Each finger of a powered hand is pulled shut by a nut on a screw; this part houses that drive in the palm. Depths run down the screw axis from the face on which the finger's knuckle stands.

- Knuckle: 7.86 mm spigot down to depth 4.7, then a 3.4 mm wide tongue down to 9.4, which reaches into the nut's fork. M2 threads at depths 2.2 and 7.4, facing the back.
- Bent finger: needs room from 1 mm palmward of the axis, down to 3.5.
- Nut: 7.94 mm round, with a 6.6 mm wide fork toward the palm. Travels between depths 5.2 and 25.7 and must not turn. Its 6.5 mm long cross pin must stay in.
- Screw: 4.99 mm journal. 10 mm thrust bearing seated at depth 27.5, pushing toward the knuckle with 790 N; 10 mm ball bearing below.
- Gearmotor: 10 mm pilot, depths 35.4 to 38.9, located by a 2 mm cross pin 5.1 mm behind the axis at 37.0.
- Frame: flat pad 7 mm behind the axis, M2 screw at 22.2.
- 14 mm available across.
- 8,000 a year.

At 8,000 a year an extruded bar pays: its outside is finished, and mainly sawing, boring and slotting remain. The section is 12 mm wide, with a flat back for the frame's pad and a 6 mm radius round the screw. 6061-T6 extrudes well and is anodised for the sliding nut.

An 8 mm guide bore comes from the knuckle's end and a 10 mm bore from the motor's end. The second takes both bearings and the motor's pilot in one line, with 1 mm of wall at the sides. Between them stays a 1.2 mm bulkhead with a 5 mm hole. If all the thrust sheared it round the guide bore, the stress would be 790 / (π x 8 x 1.2) = 26 MPa.

A 6.7 mm slot toward the palm keeps the fork from turning, and its sides keep the 6.5 mm pin in place. The palm side is cut away at the top for the bent finger. The back wall is 3 mm thick, enough for the frame screw's M2 thread; the knuckle's screws pass through clear holes.

The model, in build123d:

```python
"""Drive housing.

z runs up the screw toward the knuckle, y toward the palm. The knuckle's face lies at z = -5.3, so a depth d is at z = -5.3 - d;
the screw's axis is at x = 0, y = 1.5.
"""

from build123d import *

DOWEL_PRESS = 1.98
CLEARANCE = {1.6: 1.8, 2: 2.2, 2.2: 2.4, 2.5: 2.7, 3: 3.2}
SCREW_Y = 1.5
SCREW_COLLAR = (6.3, 0.8)
GUIDE_D = 8
GUIDE_SLOT = 6.7
GUIDE_FLOOR = -31.6
BULKHEAD_Z = -32.8
BULKHEAD_HOLE = 5
HOUSING_W = 12
HOUSING_BACK = -5.5
HOUSING_TOP = -5.3
HOUSING_RELIEF = (2.5, -8.8)
KNUCKLE_SCREWS = (-7.5, -12.7)
HOUSING_SCREW_Z = -27.5
THRUST_BEARING = (5, 10, 4)
SCREW_BEARING = (5, 10, 3)
END_FLOAT = 0.1
MOTOR_PILOT = 10
MOTOR_NOSE = 3.5
MOTOR_PIN = (-5.1, -1.6)  # from the middle of the nose's face


def plus(a, b):
    return tuple(p + q for p, q in zip(a, b))


UP = (Align.CENTER, Align.CENTER, Align.MIN)
CUT = Mode.SUBTRACT


def front(y):
    """The plane of (x, z) sketches at y; its normal points to the back of the hand."""
    return Plane.XZ.offset(-y)


def outline(plane, corners):
    """A polygon; a corner's third number rounds it."""
    with BuildSketch(plane) as sketch:
        with BuildLine():
            Polyline(*[corner[:2] for corner in corners], close=True)
        make_face()
        for u, v, radius in (corner for corner in corners if len(corner) == 3):
            fillet(sketch.vertices().sort_by_distance((u, v, 0))[0], radius)
    return sketch.sketch


def disc(plane, at, radius):
    with BuildSketch(plane) as sketch:
        with Locations(at):
            Circle(radius)
    return sketch.sketch


def wide(sketch, width=120, mode=Mode.ADD):
    """Extrudes a sketch to both sides of its plane."""
    extrude(sketch, width / 2, both=True, mode=mode)


def cross_holes(diameter, *places):
    for at in places:
        wide(disc(Plane.YZ, at, diameter / 2), mode=CUT)


def hole(at, way, diameter, depth, countersink=0.0):
    """A hole from a point on a face, along way."""
    with Locations(Plane(at, z_dir=way)):
        Cylinder(diameter / 2, depth, align=UP, mode=CUT)
        if countersink:
            Cone(countersink / 2, diameter / 2, (countersink - diameter) / 2, align=UP, mode=CUT)


def housing_section():
    half = HOUSING_W / 2
    with BuildSketch() as section:
        Polygon((1 - half, HOUSING_BACK), (half - 1, HOUSING_BACK), (half, HOUSING_BACK + 1), (half, SCREW_Y), (-half, SCREW_Y), (-half, HOUSING_BACK + 1), align=None)
        with Locations((0, SCREW_Y)):
            Circle(half)
    return section.sketch


COLLAR_TOP = BULKHEAD_Z - THRUST_BEARING[2]
SCREW_END = COLLAR_TOP - SCREW_COLLAR[1] - SCREW_BEARING[2]
MOTOR_FACE = SCREW_END - END_FLOAT


def housing(top, motor_face, bulkhead_hole, tapped, seat_floor=BULKHEAD_Z):
    end = motor_face - MOTOR_NOSE
    with BuildPart() as body:
        extrude(housing_section().moved(Pos(0, 0, end)), top - end)
        hole((0, SCREW_Y, top), (0, 0, -1), GUIDE_D, top - GUIDE_FLOOR, GUIDE_D + 0.6)
        hole((0, SCREW_Y, end), (0, 0, 1), bulkhead_hole, top - end)
        hole((0, SCREW_Y, end), (0, 0, 1), MOTOR_PILOT, seat_floor - end, MOTOR_PILOT + 0.4)
        cross_holes(DOWEL_PRESS, plus(MOTOR_PIN, (SCREW_Y, motor_face)))
        half = GUIDE_SLOT / 2
        extrude(outline(front(SCREW_Y), [(-half, 0), (-half, GUIDE_FLOOR, 1.6), (half, GUIDE_FLOOR, 1.6), (half, 0)]), 10, dir=(0, 1, 0), mode=CUT)
        for z in tapped:
            hole((0, HOUSING_BACK, z), (0, 1, 0), 2, 4)
    return body.part


with BuildPart() as body:
    add(housing(HOUSING_TOP, MOTOR_FACE, BULKHEAD_HOLE, [HOUSING_SCREW_Z]))
    with Locations((0, *HOUSING_RELIEF)):  # room for the bent finger
        Box(20, 10, 10, align=(Align.CENTER, Align.MIN, Align.MIN), mode=CUT)
    for z in KNUCKLE_SCREWS:
        hole((0, HOUSING_BACK, z), (0, 1, 0), CLEARANCE[2], 4)

result = body.part
```
